A folding support leg is a tapered steel box, and this piece closes its underside. From the leg's pivot, outward and up, the inner faces of the two side plates are 132 mm apart and close in by 3.5° each. Their lower edges run straight from (75, −56) to (478, −140). A cylinder's rod eye, 27 mm in radius, turns between them at (448, −92), where the leg is about 110 mm deep, and the bracket fills a 42 mm radius round the pivot. The foot pushes up with 9.1 kN at 626 mm, up to 58 mm to one side. The cylinder holds the leg down against it from a pin at (−20, 106). Rubble strikes the leg from below. The machine has four legs, which makes 600 pieces a year.

The foot's force bends the leg by 9.1 kN × (626 − 448) mm = 1.6 kN m at the rod eye. Over the 100 mm from belly to back that puts about 16 kN into the belly. A 5 mm plate, 77 mm wide there, carries it at 42 MPa. From the eye to the pivot the cylinder's thrust comes on top. Its line passes 90 mm from the pivot, so it is 9.1 kN × 626 / 90 = 63 kN, and it pulls the leg lengthwise. On the roughly 1900 mm² of belly, back and 6 mm sides that is 33 MPa. It also acts about 10 mm below the middle of that section, which bends the leg by another 0.6 kN m and adds 16 MPa. In all the belly bears about 90 MPa, a quarter of S355's yield strength. The belly also ties the two sides together when the foot bears off-centre.

It is a flat trapezium, laser-cut from S355 and welded in: 400 mm long, 122.6 mm wide at the pivot end and 74.7 mm at the other. That is 0.1 mm per side less than the gap, so it can locate the side plates.

It lies a few millimetres inside their lower edges, which leaves a ledge for the weld. The rod eye clears it by 5 mm. It starts 92 mm from the pivot, well outside the bracket.

CAD program (CadQuery, mm):

```python
"""Leg belly, drawn flat. The origin is the middle of its wide end, on its underside, and lies at LEG_BELLY_AT from the leg's pivot.
x runs outward along the plate, z up into the leg."""

import math
import cadquery as cq

LEG_IN = 66
LEG_TAPER = 3.5
LEG_BELLY_AT, LEG_BELLY_ANGLE, LEG_BELLY_L, LEG_BELLY_T = (75, -54), -11.5, 400, 5


def polar(radius, angle, centre=(0, 0)):
    return centre[0] + radius * math.cos(math.radians(angle)), centre[1] + radius * math.sin(math.radians(angle))


root, tip = (LEG_IN - x * math.tan(math.radians(LEG_TAPER)) - 0.1 for x, _ in (LEG_BELLY_AT, polar(LEG_BELLY_L, LEG_BELLY_ANGLE, LEG_BELLY_AT)))

result = (
    cq.Workplane("XY")
    .polyline([(0, -root), (LEG_BELLY_L, -tip), (LEG_BELLY_L, tip), (0, root)])
    .close()
    .extrude(LEG_BELLY_T)
)
```
